Design the gear that passes a motor's torque to the hollow input of a robot's swing reducer, while a fixed sleeve of 65 mm diameter runs through its middle. Heights count from the input's end face, which has a spigot of 78 mm, 3 mm high, and six M6 threads on a 100 mm circle. The pinion has 28 teeth of module 2 and 20°, stands 100 mm off the axis and spans heights of −3.5 to 20.5 mm. A ball bearing 75 × 95 × 10 at 28 to 38 mm steadies the gear from above; the greased room round the teeth is 157 mm wide, with its roof at 24 mm. Peak torque is 41 N m at up to 1,160 rpm, with frequent reversals. The yearly need is 400.

The centre distance fixes the teeth: 2 × 100 / 2 − 28 = 72. Their tips run at 148 mm, 4.5 mm clear of the room's wall. A face of 18 mm lies wholly within the pinion's width. The tooth force is 41 / 0.072 = 570 N, which makes about 37 MPa at the root, so wear decides the steel rather than strength: 42CrMo4, with the teeth induction-hardened after hobbing.

The blank is turned in one piece with its hub. A recess of 78 mm, 4 mm deep, centres it on the input. The hub is 80 mm across up to the bearing, then 75.012 mm, ground, for a tight inner ring. The bore of 69 mm leaves 2 mm round the fixed sleeve.

The roof is only 6 mm above the teeth, and an M6 head is 6 mm high. The six screw holes are therefore counterbored by 6.5 mm, so that the heads lie below the face.

The part in build123d (millimetres):

```python
"""Centre gear."""

import math
from collections import namedtuple
from build123d import *

LEAD_IN = 0.5  # chamfer at the mouth of a seat
TIGHT = 0.012
DRILL_POINT = 140
CLEARANCE = {3: 3.4, 4: 4.5, 5: 5.5, 6: 6.6, 8: 9, 10: 11, 12: 13.5, 16: 18}
COUNTERBORE = {3: 6.5, 4: 8, 5: 10, 6: 11, 8: 15, 10: 18, 12: 20, 16: 28}
CUT = Mode.SUBTRACT


def top(z, x=0, y=0):
    """A face that looks up; a spot on it is (x, y)."""
    return Plane((x, y, z), x_dir=(1, 0, 0), z_dir=(0, 0, 1))


def polar(r, angle):
    return r * math.cos(math.radians(angle)), r * math.sin(math.radians(angle))


def circle_of(count, d, start=0):
    return [polar(d / 2, start + 360 * k / count) for k in range(count)]


def outline(corners, plane=Plane.XY, inset=0.0):
    """A sketch through corners (u, v) or (u, v, radius) on a plane, drawn in by inset."""
    points = [Vector(c[0], c[1]) for c in corners]
    turning = math.copysign(1, sum(a.cross(b).Z for a, b in zip(points, points[1:] + points[:1])))
    bends = []
    for k, here in enumerate(points):
        into, out = (here - points[k - 1]).normalized(), (points[(k + 1) % len(points)] - here).normalized()
        half = math.atan2(into.cross(out).Z, into.dot(out)) / 2
        inward = Vector(-into.Y - out.Y, into.X + out.X).normalized()
        here = here + inward * (turning * inset / math.cos(half))
        r = corners[k][2] if len(corners[k]) > 2 else 0
        r = r and max(r - inset * turning * math.copysign(1, half), min(r, 3))
        reach = r * abs(math.tan(half))
        bends.append((here - into * reach, here + inward * math.copysign(r / math.cos(half) - r, half), here + out * reach))
    edges = []
    for (start, middle, end), following in zip(bends, bends[1:] + bends[:1]):
        if (end - start).length > 1e-6:
            edges.append(Edge.make_three_point_arc(start, middle, end))
        if (following[0] - end).length > 1e-6:
            edges.append(Edge.make_line(end, following[0]))
    face = Face(Wire(edges))
    return plane * (face if face.normal_at().Z > 0 else -face)


def lathed(profile, plane=Plane.XY):
    """A profile of (diameter, z) or (diameter, z, radius), revolved about the plane's normal."""
    with BuildPart() as turned:
        revolve(outline([(p[0] / 2, *p[1:]) for p in profile], Plane.XZ), Axis.Z)
    return turned.part.moved(Location(plane))


def rod(d, plane, z0, z1):
    return Solid.make_cylinder(d / 2, abs(z1 - z0), plane.offset(min(z0, z1)))


Holes = namedtuple("Holes", "plane spots d depth thread length pitch sunk_d sunk reamed through", defaults=(0, 0, 0, 0, 0, False, False))
Seat = namedtuple("Seat", "plane d depth fit", defaults=(False,))
Notch = namedtuple("Notch", "plane length depth width")  # milled from a plane's origin along its x, with round ends


def passing(plane, spots, size, depth, sunk=0):
    """Clearance holes through a wall, counterbored by sunk."""
    return Holes(plane, spots, CLEARANCE[size], depth, sunk_d=COUNTERBORE[size] * bool(sunk), sunk=sunk, through=True)


def places(holes):
    return [Location(holes.plane) * Pos(u, v) for u, v in holes.spots]


def machined(*features):
    """What the drills, taps, slot mills and boring tools take out."""
    solids = []
    for f in features:
        if isinstance(f, Seat):
            mouth = [(f.d + 2 * LEAD_IN, 0), (f.d, -LEAD_IN)] if f.fit else [(f.d, 0)]
            solids.append(lathed([(0, 0), *mouth, (f.d, -f.depth), (0, -f.depth)], f.plane))
            continue
        if isinstance(f, Notch):
            with BuildSketch(f.plane) as slot:
                SlotCenterPoint((f.length / 2, 0), (0, 0), f.width)
            solids.append(Solid.extrude(slot.sketch.face(), f.plane.z_dir * -f.depth))
            continue
        steps = [(f.thread, 0), (f.thread, -f.length)] if f.thread else [(f.sunk_d, 0), (f.sunk_d, -f.sunk), (f.d, -f.sunk)] if f.sunk else [(f.d, 0)]
        if f.thread and not f.through:
            steps.append((f.d, -f.length))
        if not (f.thread and f.through):
            steps.append((f.d, -f.depth))
        point = 0 if f.through else f.d / 2 / math.tan(math.radians(DRILL_POINT / 2))
        bit = lathed([(0, 0), *steps, (0, -f.depth - point)])
        solids += [bit.moved(place) for place in places(f)]
    return solids


PRESSURE_ANGLE = 20


def flank(module, teeth, backlash, shift=0.0):
    """One side of an involute tooth from root to tip, as (radius, degrees from the tooth's middle)."""
    pitch_r, angle = module * teeth / 2, math.radians(PRESSURE_ANGLE)
    base_r, tip_r, root_r = pitch_r * math.cos(angle), pitch_r + module * (1 + shift), pitch_r - module * (1.25 - shift)
    thick = module * (math.pi / 2 + 2 * shift * math.tan(angle)) - backlash

    def half(r):
        a = math.acos(min(base_r / r, 1))
        return math.degrees(thick / 2 / pitch_r + math.tan(angle) - angle - math.tan(a) + a)

    foot_r = root_r + 0.3 * module
    radii = [foot_r + (tip_r - foot_r) * k / 4 for k in range(5)]
    return [(root_r, half(foot_r) + math.degrees(0.22 * module / root_r)), *[(r, half(r)) for r in radii]]


def gear_outline(module, teeth, backlash, plane, shift=0.0):
    """Spur teeth, the first one on the plane's x."""
    side, edges = flank(module, teeth, backlash, shift), []
    for k in range(teeth):
        up, down, following = ([Vector(*polar(r, 360 * n / teeth + way * a)) for r, a in side] for n, way in ((k, -1), (k, 1), (k + 1, -1)))
        edges += [Edge.make_spline(up), Edge.make_line(up[-1], down[-1]), Edge.make_spline(down[::-1]), Edge.make_line(down[0], following[0])]
    return plane * Face(Wire(edges))


SLEEVE_D = 65
GEAR_MODULE, PINION_TEETH, CENTRE_TEETH, GEAR_BACKLASH = 2, 28, 72, 0.06
J1_BEARING = (75, 95, 10)
J1_BEARING_Z = 384
CENTRE_Z, CENTRE_FACE = 356, 18
CENTRE_TIP, PINION_TIP = (GEAR_MODULE * (teeth + 2) for teeth in (CENTRE_TEETH, PINION_TEETH))
CENTRE_SPOTS, CENTRE_BORE, CENTRE_SPIGOT = circle_of(6, 100), SLEEVE_D + 4, 78
CENTRE_TOP, CENTRE_SEAT, CENTRE_SHOULDER = J1_BEARING_Z + J1_BEARING[2] - CENTRE_Z, J1_BEARING[0] + TIGHT, J1_BEARING[0] + 5
CENTRE_PROFILE = [(CENTRE_SPIGOT + 1, 0), (CENTRE_TIP, 0), (CENTRE_TIP, CENTRE_FACE), (CENTRE_SHOULDER, CENTRE_FACE), (CENTRE_SHOULDER, J1_BEARING_Z - CENTRE_Z), (CENTRE_SEAT, J1_BEARING_Z - CENTRE_Z), (CENTRE_SEAT, CENTRE_TOP - 0.5),
                  (CENTRE_SEAT - 1, CENTRE_TOP), (CENTRE_BORE, CENTRE_TOP), (CENTRE_BORE, 4), (CENTRE_SPIGOT, 4), (CENTRE_SPIGOT, 0.5)]
CENTRE_HOLES = passing(top(CENTRE_FACE), CENTRE_SPOTS, 6, CENTRE_FACE, sunk=6.5)


def cut_teeth(module, teeth, backlash, z0, z1, shift=0.0):
    """The gaps that the hob takes out."""
    with BuildPart() as gaps:
        add(rod(module * (teeth + 6), top(0), z0, z1))
        extrude(gear_outline(module, teeth, backlash, top(z0), shift), z1 - z0, mode=CUT)
    return gaps.part


with BuildPart() as gear:
    add(lathed(CENTRE_PROFILE))
    add(cut_teeth(GEAR_MODULE, CENTRE_TEETH, GEAR_BACKLASH, 0, CENTRE_FACE), mode=CUT)
    add(machined(CENTRE_HOLES), mode=CUT)

result = gear.part
```
